Inside a robot's forearm, a small motor drives a belt to the wrist. The motor hangs on this part, which must also let a fitter tighten the belt.

Datum: the motor's nominal axis, with x along the belt. The motor is 40 mm square, weighs 0.53 kg, and has a 30 mm pilot 2.5 high and four M4 threads on a 46 circle, at 45 degrees. It hangs through a window running from −23 to 30 in x and 21.5 either way across. Your part lies on the ledge round that window, in a recess from −28 to 31 in x, 33 either way across and 8 mm deep. The ledge has four M4 threads at x ±14, 27 either way across.

Allow 2 mm of adjustment each way. The belt pulls with up to 70 N. Screw heads must stay within the recess. Dry room, 200 a year.

The part is a flat plate with slots, so it is laser cut from 4 mm S235, tumbled and zinc plated. Four millimetres covers the motor's 2.5 mm pilot and leaves 4 mm of the recess for button heads 2.2 mm high.

The plate is 48 × 64 mm. Moved 2 mm toward the wrist it reaches x = −26, inside the recess's −28. The motor's edge then reaches −22, still 1 mm clear of the window.

A 30.2 mm hole centres the motor, and four 4.5 mm holes take its screws. Four slots, 4.5 mm wide and 8.5 long, lie over the ledge's threads and give the ±2 mm. The fitter loosens those four screws, pulls the belt tight and clamps again; the motor stays fixed to its plate.

The part in OpenSCAD (millimetres):

```openscad
// Tension plate.

$fn = 96;

CLEAR_4 = 4.5;

// a short build to the robot maker's order
SMALL_PILOT = 30;
SMALL_PCD = 46;

TENSION_T = 4;
TENSION_SLOT = 2;
TENSION_PLATE = [48, 64];
TENSION_RADIUS = 6;
TENSION_SCREWS = [for (u = [-14, 14], v = [-27, 27]) [u, v]];

module outline(size, r) {
    offset(r = r)
        square([size[0] - 2 * r, size[1] - 2 * r], center = true);
}

module circle_of(count, pcd, start = 0) {
    for (k = [0 : count - 1])
        rotate(start + 360 * k / count)
            translate([pcd / 2, 0])
                children();
}

module slot(length, d) {
    hull()
        for (u = [-length / 2, length / 2])
            translate([u, 0])
                circle(d = d);
}

linear_extrude(height = TENSION_T)
    difference() {
        outline(TENSION_PLATE, TENSION_RADIUS);
        circle(d = SMALL_PILOT + 0.2);
        circle_of(4, SMALL_PCD, 45)
            circle(d = CLEAR_4);
        for (p = TENSION_SCREWS)
            translate(p)
                slot(2 * TENSION_SLOT, CLEAR_4);
    }
```
